The shaft of a stepper motor carries two magnet-filled rotor modules. z is measured from the mounting flange's face, positive toward the load.
- Shaft end 19 j6, to z = 28, with a 6 × 6 × 22 key centred at 15.
- Bearings: bore 20 from −2 to −16, bore 17 from −119.5 to −131.5.
- Rotor cores with a 22 mm bore and a key nose 4 wide, 2 high fill −19.5 to −115.5. They slide on from behind, and a shim and a DIN 471 ring for 22 mm hold them. The shim is nominally 1 mm, and is chosen from 0.1 to 1.9 mm to take up the rotor's length, which is true within 0.5 mm.
- The ring magnets between the cores are magnetised along the axis, and their flux mustn't leak through the shaft.
- Loads: 300 N across at z = 20, 330 N pull, 60 N push, 19.7 N m.
- The rotor's rim is ground later on this shaft, true to the bearings.
- 5,000 a year.

Ordinary shaft steel would carry the magnets' flux past the cores, so the shaft is austenitic stainless, 303, which also turns well. The loads allow it. Torsion at the keyway, on 15.5 mm of core, is 27 MPa, and bending at the front bearing is 32 × 8,700 / (π × 19.5³) = 12 MPa.

It is turned from bar, the keyways are milled, and the seats are ground between centres. The centre holes stay in both ends, and the rotor's rim is later ground on them too.

A 26 mm collar from −16 to −19.5 parts the front bearing from the first core. Behind it no seat is larger than the one before, so cores, shim, ring and bearing all go on from behind. Reliefs 2 mm wide let the grinding wheel run out at both bearing shoulders; at the collar a 1.1 mm undercut lets the first core lie flat. The groove for the noses is 4.05 mm wide and 2.2 mm deep, in line with the shaft end's keyway.

The part in CadQuery (millimetres):

```python
"""Shaft."""

import math
import cadquery as cq

FRONT_L = 15
STACK_L = 105
STACK_FRONT = -FRONT_L
LEAD_IN = 0.5
SHEET = 0.5
CORE_SHEETS = 44
CORE_L = CORE_SHEETS * SHEET
CORE_BORE = 22
NOSE_W, NOSE_H = 4, 2  # keys each core to the shaft
MAGNET_T = 3
SPACER_T = 2
MODULE_L = 2 * CORE_L + MAGNET_T
ROTOR_L = 2 * MODULE_L + SPACER_T
ROTOR_FRONT = STACK_FRONT - (STACK_L - ROTOR_L) / 2
ROTOR_REAR = ROTOR_FRONT - ROTOR_L
ROTOR_SHIM_T = 1
CLIP_FRONT = ROTOR_REAR - ROTOR_SHIM_T
SHAFT_D, SHAFT_L = 19, 28  # DIN 748 short shaft end, 19 j6
KEY_W, KEY_L, KEYWAY_DEPTH = 6, 22, 3.5  # DIN 6885 A, the longest that the shaft end takes
KEYWAY_W, KEYWAY_L = KEY_W - 0.03, KEY_L + 0.2  # P9, tight on the key
KEY_AT = 15
FRONT_BEARING = (20, 47, 14, 28.6)  # 6204-2Z C3: bore, outside, width, inner ring
REAR_BEARING = (17, 40, 12, 24.4)  # 6203-2Z C3
FRONT_SHOULDER = -2
REAR_SHOULDER = CLIP_FRONT - 3
BEARING_FIT = 0.01  # journals k6
COLLAR_D = 26
COLLAR_FRONT = FRONT_SHOULDER - FRONT_BEARING[2]
SHAFT_END = REAR_SHOULDER - REAR_BEARING[2]
CORE_SEAT_D = CORE_BORE - 0.03
NOSE_WAY_W, NOSE_WAY_DEPTH = NOSE_W + 0.05, NOSE_H + 0.2
RELIEF_W, RELIEF_DEPTH = 2, 0.25  # for the grinding wheel
UNDERCUT_W = 1.1  # lets the first core, which spans it, lie on the collar
CENTRE_D, CENTRE_CONE_D, CENTRE_DEPTH = 2.5, 5.3, 6  # DIN 332 A
CLIP_D = 21
CLIP_GROOVE_W = 1.3


def lean(depth, draft):
    """How far a drafted wall moves over its depth."""
    return depth * math.tan(math.radians(draft))


def shaft_outline():
    """Radius and z of the turned shaft, from its tip to its rear end."""
    end, front, rear = SHAFT_D / 2, (FRONT_BEARING[0] + BEARING_FIT) / 2, (REAR_BEARING[0] + BEARING_FIT) / 2
    collar, seat, groove = COLLAR_D / 2, CORE_SEAT_D / 2, CLIP_FRONT - CLIP_GROOVE_W
    return [
        (end - LEAD_IN, SHAFT_L), (end, SHAFT_L - LEAD_IN), (end, 0), (front, -2 * LEAD_IN),
        (front, COLLAR_FRONT + RELIEF_W), (front - RELIEF_DEPTH, COLLAR_FRONT + RELIEF_W), (front - RELIEF_DEPTH, COLLAR_FRONT),
        (collar, COLLAR_FRONT), (collar, ROTOR_FRONT),
        (seat - RELIEF_DEPTH, ROTOR_FRONT), (seat - RELIEF_DEPTH, ROTOR_FRONT - UNDERCUT_W), (seat, ROTOR_FRONT - UNDERCUT_W),
        (seat, CLIP_FRONT), (CLIP_D / 2, CLIP_FRONT), (CLIP_D / 2, groove), (seat, groove),
        (seat, REAR_SHOULDER + LEAD_IN), (seat - LEAD_IN, REAR_SHOULDER),
        (rear - RELIEF_DEPTH, REAR_SHOULDER), (rear - RELIEF_DEPTH, REAR_SHOULDER - RELIEF_W), (rear, REAR_SHOULDER - RELIEF_W),
        (rear, SHAFT_END + LEAD_IN), (rear - LEAD_IN, SHAFT_END)]


drill, mouth = CENTRE_D / 2, CENTRE_CONE_D / 2
centre = [(0, CENTRE_DEPTH + lean(drill, 31)), (drill, CENTRE_DEPTH), (drill, lean(mouth - drill, 60)), (mouth, 0)]
shaft = (
    cq.Workplane("XZ")
    .polyline([(r, SHAFT_L - deep) for r, deep in centre] + shaft_outline()
              + [(r, SHAFT_END + deep) for r, deep in reversed(centre)])
    .close()
    .revolve(360, (0, 0, 0), (0, 1, 0))
)

# keyway of the shaft end, and the groove for the sheets' noses, both on +y
keyway = (
    cq.Workplane(cq.Plane((0, SHAFT_D / 2 - KEYWAY_DEPTH, KEY_AT), (0, 0, 1), (0, 1, 0)))
    .slot2D(KEYWAY_L, KEYWAY_W)
    .extrude(KEY_W)
)
nose_way = (
    cq.Workplane(cq.Plane((0, CORE_BORE / 2 - NOSE_WAY_DEPTH, (ROTOR_FRONT + REAR_SHOULDER) / 2), (0, 0, 1), (0, 1, 0)))
    .slot2D(ROTOR_FRONT - REAR_SHOULDER + NOSE_WAY_W, NOSE_WAY_W)
    .extrude(KEY_W)
)

result = shaft.cut(keyway).cut(nose_way)
```
